Please design the bracket that fixes a lamp to the frame of an ROV. The lamps are the first thing to hit a quay wall, so allow 310 N pushing one straight back along its axis.

Datum: the top of the 6 mm mounting plate, at the lamp's tail. The lamp's barrel is 40 mm in diameter and its axis lies 29 mm above the plate. A cable gland, 18 mm across, sticks out of the middle of the tail. The plate has four M4 clearance holes, 8 mm either side of the axis: two are 9 mm ahead of the tail and two 15 mm behind it. Screws come from below. On one side, foam stands 27 mm from the axis. The lamp must come out without disturbing the bracket. Sea water and sun. Four per vehicle, 80 a year.

Friction alone shouldn't hold a lamp against a wall, so the bracket has two parts in one: a collar that grips and a heel that stops the tail.

The collar is 18 mm wide and 50 mm across, which clears the foam by 2 mm. It is bored 40.1 mm and slit at the top, where one M3 screw pinches it. The heel rises 16 mm behind the tail. It overlaps the barrel's lower edge and stays 4 mm below the cable gland.

The push acts 29 mm above the plate, and the front screws are 31 mm from the heel's end. They share 310 × 29 / 31 = 290 N, little for two M4.

Threads in nylon would wear, so steel nuts sit in hexagon pockets above a 4.5 mm floor. The front pair drop in through the bore before the lamp does. Pockets, bore and sloping heel print in one piece in PA12 powder. The foot is 28 mm wide and 40 long.

The model, in FreeCAD:

```python
"""Light clamp. The origin is on the lamp's axis at its front face, with y up and z ahead: the tail is at z = -90, the plate's top at y = -29."""

import math

import FreeCAD as App
import Part
from FreeCAD import Vector

LIGHT_RISE = 29
BARREL_D = 40
COLLAR_Z, COLLAR_W, COLLAR_D, COLLAR_FOOT, COLLAR_SCREW_X, PINCH_Y, PINCH_W = -81, 18, 50, 28, 8, 26, 11
HEEL_L, HEEL_H, HEEL_TOE_H, HEEL_SCREW_Z = 22, 16, 9, -105  # the clamp's foot runs on behind the light
NUT_TRAP, NUT_FLOOR = 7.3, 4.5  # four M4 nuts lie in the foot
SIDES = (1, -1)
AFT = Vector(0, 1, 0)

COLLAR_SPOTS = [Vector(s * COLLAR_SCREW_X, -LIGHT_RISE, z) for z in (COLLAR_Z, HEEL_SCREW_Z) for s in SIDES]
NUT_SEATS = [s + AFT * NUT_FLOOR for s in COLLAR_SPOTS]


def hexagon(across, seat):
    """A nut's outline, flat on its seat, with a corner towards z."""
    r = across / 2 / math.cos(math.radians(30))
    angles = [math.radians(60 * i) for i in range(6)]
    points = [seat + Vector(r * math.sin(a), 0, r * math.cos(a)) for a in angles]
    return Part.Face(Part.makePolygon(points + points[:1]))


def barrel(d):
    """A cylinder through the collar, with its seam at the top, where the slit is."""
    return Part.makeCylinder(d / 2, COLLAR_W, Vector(0, 0, back)).rotated(Vector(0, 0, 0), Vector(0, 0, 1), 90)


back = COLLAR_Z - COLLAR_W / 2

foot = Part.makeBox(COLLAR_FOOT, LIGHT_RISE, COLLAR_W, Vector(-COLLAR_FOOT / 2, -LIGHT_RISE, back))
lug = Part.makeBox(PINCH_W, PINCH_Y + 3.5, COLLAR_W, Vector(-PINCH_W / 2, 0, back))
lug = lug.makeFillet(2, [e for e in lug.Edges if e.BoundBox.ZLength > 1 and e.CenterOfMass.y > PINCH_Y])
slit = Part.makeBox(2, COLLAR_D, COLLAR_W, Vector(-1, 0, back))
clamp = barrel(COLLAR_D).multiFuse([foot, lug]).removeSplitter()
clamp = clamp.cut(barrel(BARREL_D + 0.1)).cut(slit)

# the heel, which also stops the light's tail
outline = [(0, 0), (0, -HEEL_L), (HEEL_TOE_H, -HEEL_L), (HEEL_H, -HEEL_L / 4), (HEEL_H, 0), (0, 0)]
profile = Part.makePolygon([Vector(-COLLAR_FOOT / 2, y - LIGHT_RISE, back + z) for y, z in outline])
heel = Part.Face(profile).extrude(Vector(COLLAR_FOOT, 0, 0))
clamp = clamp.fuse(heel).removeSplitter()

for seat in NUT_SEATS:
    clamp = clamp.cut(hexagon(NUT_TRAP, seat).extrude(AFT * HEEL_H))
for spot in COLLAR_SPOTS:
    clamp = clamp.cut(Part.makeCylinder(4.5 / 2, NUT_FLOOR, spot, AFT))

clamp = clamp.cut(Part.makeCylinder(3.4 / 2, PINCH_W, Vector(-PINCH_W / 2, PINCH_Y, COLLAR_Z), Vector(1, 0, 0)))
for s in SIDES:
    clamp = clamp.cut(Part.makeCylinder(7 / 2, 8, Vector(s * PINCH_W / 2, PINCH_Y, COLLAR_Z), Vector(s, 0, 0)))

result = clamp.removeSplitter()
Part.show(result)
```
